A row of eight lithium cells stands in a steel case, and each long side of it needs an insulating liner. We need 1,200 a year.

Measure from the row's middle, at the cells' underside. The cells are 204.5 mm high; live studs on them reach 221.7, and an insulating cover lies at 232.1.

The row is clamped between two steel plates, 4 thick, with faces at ±304.5. While cells are being set in, the front plate stands 17 further out. Each plate has an upright slot beside the cells, 4 wide and 30.4 high, centred 94 up. The liner must always stay in these slots, and never be squeezed lengthwise.

A kerb along the bottom stands 2.15 from the cells. Higher up, a packer 600 long and 35 high is stuck to the liner. In hard braking, at 1 g, the row's 45 kg push sideways with 0.44 kN. Dry air, up to 40 °C.

The liner must insulate, fit a narrow gap and stay put while the clamp is open. G10 laminate does this at 1 mm, and leaves 1.15 to the kerb. Braking presses it only lightly: 440 N / (600 × 35) = 0.02 MPa under the packer. It is routed from sheet.

The body is 606 long, 1.5 short of each plate when the row is tight, so the clamp presses cells and not the liner. At 232 high it covers the live studs by 10 mm and ends just under the cover.

A tenon 30 high at each end runs in the plate's slot. Over both tenons the liner is 649 long. With the clamp open to 626, even a liner pushed fully to one end still reaches at least 1.5 mm into the other slot.

All corners have a radius of 2.2, since a router can't cut sharp inside ones.

The model, in OpenSCAD:

```openscad
// Side liner. Origin: middle of its lower edge.

$fn = 96;

CELL_T = 71.7;
CELLS = 8;  // a tier
LINER = 1;
SEPARATOR = 0.5;
FOAM_SQUEEZED = 3.7;
CELL_PITCH = CELL_T + SEPARATOR + FOAM_SQUEEZED;
SHIMS = 2;  // at each end, as thick as a liner
STACK = (CELLS - 1) * CELL_PITCH + CELL_T + 2 * (1 + SHIMS) * LINER;
SIDE_LINER_H = 232;
ROUTED_CORNER = 2.2;
LINER_GAP = 1.5;  // to each plate
TENON = 30;
TENON_REACH = 20;
PLATE_H = 190;

module outline() {
    translate([-(STACK - 2 * LINER_GAP) / 2, 0])
        square([STACK - 2 * LINER_GAP, SIDE_LINER_H]);
    translate([0, PLATE_H / 2 - LINER])
        square([STACK + 2 * TENON_REACH, TENON], center = true);
}

// Rounds the outer and the inner corners
module rounded(r) {
    offset(r = -r) offset(r = 2 * r) offset(delta = -r) children();
}

linear_extrude(height = LINER)
    rounded(ROUTED_CORNER) outline();
```
